In a hydraulic motor, this shaft carries a vehicle's wheel and drives it. Positions run rearwards from the wheel's mounting face, in mm. Yearly need: 4,000.

- Wheel: centred by a 160.7 pilot on the shaft; six studs on a 205 circle, pressed from behind into 20 mm holes.
- Case nose: starts at 14.5, bore 130; keep a 1 mm labyrinth.
- Seal lips: diameter 100 at 22; diameter 75 at 72.
- Bearing cones: bore 80, from 31 to 60; bore 65, from 84 to 117. Both are pressed on; a puller must get behind the first.
- Shim, between the second cone and the retainer: bore 65.4, from 117 to 119.5; the end of the cone's seat centres it.
- Split retainer: bore 52.4, from 119.5 to 127.1; it holds the second cone against 45 kN rearwards.
- Driving hub: 28 teeth, module 2, 25° flanks, bore 53, ending at 180.5; recessed to diameter 66 as far as 137.
- Loads: 3,370 N·m, reversing; 20 kN radially, 10 mm before the face.

A 245 mm flange on an 80 mm stem rules out bar: it would start at about 73 kg for an 11 kg shaft. So I forge it in 42CrMo4, turn it, hob the spline, harden, and grind the seats.

The seats get smaller towards the rear, so seals and cones go on in turn. The retainer pushes on a solid 64.6 mm collar, which still passes through the 65 mm bearing. The groove before it is 52 mm in diameter with R1.5 corners. It starts 0.5 mm ahead of the retainer, so only the collar takes the load.

Behind the collar a 50 mm neck, below the spline's 51 mm root, gives the hob its run-out. It is the thinnest section: 16T/πd³ gives 137 MPa of shear. The groove sees 122 MPa.

The first cone's shoulder is only 90 mm in diameter for 3 mm, which lets a puller in. The flange is 13.5 mm thick, and its boss, 128 mm in diameter, forms the labyrinth inside the nose.

CAD program (build123d, mm):

```python
"""Shaft."""

from math import acos, cos, degrees, hypot, pi, radians, sin, tan
from build123d import *

FLANGE_D, FLANGE_T, PILOT_D, PILOT_H = 245, 13.5, 160.7, 17.5
STUDS = 6
STUD_PCD = 205
STUD_HOLE = 20
DISH_Z, HOLLOW_Z, CENTRE_SPOT, CENTRE_HOLE, STUD_CHAMFER = -3.5, 4.5, (10, 1), (2.5, 5), 0.8
OUTER, OUTER_Z = (80, 125, 29, 29, 22), 31
INNER, INNER_Z = (65, 140, 36, 33, 23), 117
DIRT_SEAL, DIRT_SEAL_Z = (100, 130, 12), OUTER_Z - 1  # its lip faces outward: it sheds mud, and lets spent grease out
OIL_SEAL = (75, 95, 7)
CONE_STOP_R = 45
PULLER_GAP = 3
MAZE = 1  # gap of the labyrinth between the flange, its boss and the nose
MAZE_R = DIRT_SEAL[1] / 2 - MAZE
MAZE_Z = DIRT_SEAL_Z - DIRT_SEAL[2] - MAZE
OUTER_CUP_Z, INNER_CUP_Z = OUTER_Z + OUTER[2], INNER_Z - INNER[2]
TIGHT = 0.03
SHIM_T = 2.5
RETAINER_T = 7.6
GROOVE_D = 52
GROOVE_R = 1.5
SEAT_END = INNER_Z + SHIM_T - 0.5
STOP_Z = INNER_Z + SHIM_T + RETAINER_T
STOP_D, NECK_Z, NECK_D, NECK_R, SPLINE_Z = 64.6, 135, 50, 3, 154.5
MODULE = 2
TEETH = 28
FLANK = 25
SHAFT_END = 180
SPLINE_D, SPLINE_ROOT = MODULE * (TEETH + 2), MODULE * (TEETH - 2.5)


def polar(r, angle):
    return r * cos(radians(angle)), r * sin(radians(angle))


STUD_AT = [polar(STUD_PCD / 2, 90 + 360 / STUDS * k) for k in range(STUDS)]


def flanks(low, high, wider=0):
    """Three points on each involute flank of the spline, between two radii."""
    base, involute = MODULE * TEETH / 2 * cos(radians(FLANK)), lambda a: tan(a) - a
    half = lambda r: degrees((pi / 2 + wider / MODULE) / TEETH + involute(radians(FLANK)) - involute(acos(base / r)))
    radii = low, (low + high) / 2, high
    return [[polar(r, 360 / TEETH * k + way * half(r)) for r in radii[::-way]] for k in range(TEETH) for way in (-1, 1)]


def spline(low, high, wider=0):
    sides = flanks(low, high, wider)
    with BuildSketch() as section:
        with BuildLine():
            for side, following in zip(sides, sides[1:] + sides[:1]):
                ThreePointArc(*side)
                RadiusArc(side[2], following[0], -hypot(*side[2]))
        make_face()
    return section.sketch


def section(outline):
    with BuildSketch(Plane.XZ) as half:
        with BuildLine():
            Polyline([p[:2] for p in outline], close=True)
        make_face()
        for r, z, corner in (p for p in outline if len(p) == 3):
            fillet(half.vertices().sort_by_distance((r, z))[0], corner)
    return half.sketch


def turned(outline):
    with BuildPart() as body:
        add(Solid.revolve(section(outline).face(), 360, Axis.Z))
    return body.part


def drilled(d, depth, point=140):
    """A blind hole with the drill's point, from z = 0 downward."""
    return turned([(0, 0), (d / 2, 0), (d / 2, -depth), (0, -depth - d / 2 / tan(radians(point / 2)))])


def holes(tool, places, z, upward=False):
    with Locations([Location((x, y, z), (180 * upward, 0, 0)) for x, y in places]):
        add(tool, mode=Mode.SUBTRACT)


F, P = FLANGE_D / 2, PILOT_D / 2
DIRT_R, OUTER_R, OIL_R, INNER_R = DIRT_SEAL[0] / 2, (OUTER[0] + TIGHT) / 2, OIL_SEAL[0] / 2, (INNER[0] + TIGHT) / 2
SHAFT_DISH = [(0, HOLLOW_Z), (18, HOLLOW_Z, 14), (28, DISH_Z, 14), (64, DISH_Z, 12), (69.5, -PILOT_H, 2.5)]
SHAFT_FACE = [(P - 1.7, -PILOT_H), (P, -PILOT_H + 3), (P, -5), (P - 1.5, -3.5, 1.5), (P - 1.5, 0, 1.5), (F - 0.5, 0), (F, 0.5)]
SHAFT_BACK = [(F, FLANGE_T), (MAZE_R, FLANGE_T, 1), (MAZE_R, MAZE_Z)]
SHAFT_STEM = [(DIRT_R, MAZE_Z, 3), (DIRT_R, OUTER_Z - 2 * PULLER_GAP), (DIRT_R - 1.5, OUTER_Z - PULLER_GAP), (CONE_STOP_R, OUTER_Z - PULLER_GAP, 1), (CONE_STOP_R, OUTER_Z), (OUTER_R, OUTER_Z, 1.2),
              (OUTER_R, OUTER_CUP_Z), (OIL_R, OUTER_CUP_Z + 6), (OIL_R, INNER_CUP_Z - 6), (INNER_R, INNER_CUP_Z + 3), (INNER_R, SEAT_END - 0.5), (INNER_R - 0.3, SEAT_END)]
SHAFT_GROOVE = [(GROOVE_D / 2, SEAT_END, GROOVE_R), (GROOVE_D / 2, STOP_Z, GROOVE_R), (STOP_D / 2, STOP_Z), (STOP_D / 2, NECK_Z - 1.5), (STOP_D / 2 - 1.5, NECK_Z)]
SHAFT_NECK = [(NECK_D / 2, NECK_Z, NECK_R), (NECK_D / 2, SPLINE_Z, NECK_R), (SPLINE_D / 2, SPLINE_Z), (SPLINE_D / 2, SHAFT_END - 2), (SPLINE_D / 2 - 2, SHAFT_END)]
TEETH_Z = SPLINE_Z - NECK_R
END_CENTRE = 7  # 60 degree centre hole for grinding

with BuildPart() as shaft:
    add(turned(SHAFT_DISH + SHAFT_FACE + SHAFT_BACK + SHAFT_STEM + SHAFT_GROOVE + SHAFT_NECK + [(END_CENTRE / 2, SHAFT_END), (0, SHAFT_END - END_CENTRE / 2 / tan(radians(30)))]))
    with BuildSketch(Plane.XY.offset(TEETH_Z)):
        Circle(SPLINE_D)
        add(spline(SPLINE_ROOT / 2, SPLINE_D / 2 + 0.5), mode=Mode.SUBTRACT)
    extrude(amount=SHAFT_END - TEETH_Z, mode=Mode.SUBTRACT)
    holes(drilled(STUD_HOLE, FLANGE_T), STUD_AT, FLANGE_T)
    with Locations(STUD_AT):
        Cone(STUD_HOLE / 2 + STUD_CHAMFER, STUD_HOLE / 2, STUD_CHAMFER, align=(Align.CENTER, Align.CENTER, Align.MIN), mode=Mode.SUBTRACT)
    holes(drilled(*CENTRE_SPOT, 180) + drilled(*CENTRE_HOLE), [(0, 0)], HOLLOW_Z, upward=True)

result = shaft.part
```
